A mower pulls a garden cart by a 50 mm tow ball, mounted at the middle of a level 30 mm aluminium frame tube that runs across its rear. This is the front half of the mount: it carries the ball and closes round the tube with a rear half that has four M6 threads, 50 mm apart across the mower and 41 mm apart in height. The ball has an M12 stud 20 mm long, under a 32 mm collar, and its centre is 33 mm above the collar's underside. The cart pulls rearward with up to 540 N, and the mount must not turn on the tube. Rain and mud are normal. Yearly need: 4,000.

With the ball on the front half, the cart's pull presses this block against the tube instead of opening the joint, and the screws are left to grip. The top face is 28 mm above the tube's axis, so the pull tries to turn the mount with 540 x 61 N·mm = 33 N·m. Four M6 screws at 6 kN each hold about 2 x 0.15 x 24,000 x 15 N·mm = 108 N·m by friction.

The section is the same all along: a half-round seat in a block 56 mm high, its front corners rounded by 4 mm. So it is sawn from an aluminium extrusion, 104 mm long, and only drilled and tapped. It stops 1 mm short of the tube's middle, so the halves clamp before they meet.

The M12 hole is 27 mm deep and stands 23 mm ahead of the tube's axis, which leaves 2 mm of wall to the seat. The screw holes are counterbored 7 mm deep to sink the heads.

The model, in FreeCAD:

```python
"""Hitch block."""

import FreeCAD as App
import Part
from FreeCAD import Vector

HOOP_D = 30
HITCH_W = 104
HITCH_H = 56
HITCH_FRONT = 38
HITCH_SCREW_X = 25
HITCH_SCREW_Z = 20.5
HITCH_GAP = 1
BALL_Y = -23
X, Y, Z = Vector(1, 0, 0), Vector(0, 1, 0), Vector(0, 0, 1)


def blind(at, way, d, depth):
    """A drilled or tapped hole that ends in the drill's point."""
    hole = Part.makeCylinder(d / 2, depth, at, way)
    point = Part.makeCone(d / 2, 0, 0.3 * d, at + way * depth, way)
    return hole.fuse(point)


HITCH_SCREWS = [(sx * HITCH_SCREW_X, sz * HITCH_SCREW_Z) for sx in (1, -1) for sz in (1, -1)]
HITCH_CORNER = 4
HITCH_SINK = 7
BALL_TAP = 27


def hitch_half(y0, y1):
    """A length of extrusion with half of the bore for the frame tube."""
    half = Part.makeBox(HITCH_W, y1 - y0, HITCH_H, Vector(-HITCH_W / 2, y0, -HITCH_H / 2))
    # the long edges away from the gap
    corners = [e for e in half.Edges
               if abs(e.CenterOfMass.x) < 1e-6 and abs(e.CenterOfMass.y) > HITCH_GAP + 1e-6]
    half = half.makeFillet(HITCH_CORNER, corners)
    return half.cut(Part.makeCylinder(HOOP_D / 2, 2 * HITCH_W, Vector(-HITCH_W, 0, 0), X))


p = hitch_half(-HITCH_FRONT, -HITCH_GAP)
for x, z in HITCH_SCREWS:
    for d, depth in ((6.6, HITCH_FRONT), (11, HITCH_SINK)):
        p = p.cut(Part.makeCylinder(d / 2, depth, Vector(x, -HITCH_FRONT, z), Y))
p = p.cut(blind(Vector(0, BALL_Y, HITCH_H / 2), -Z, 12, BALL_TAP))

result = p.removeSplitter()
Part.show(result)
```
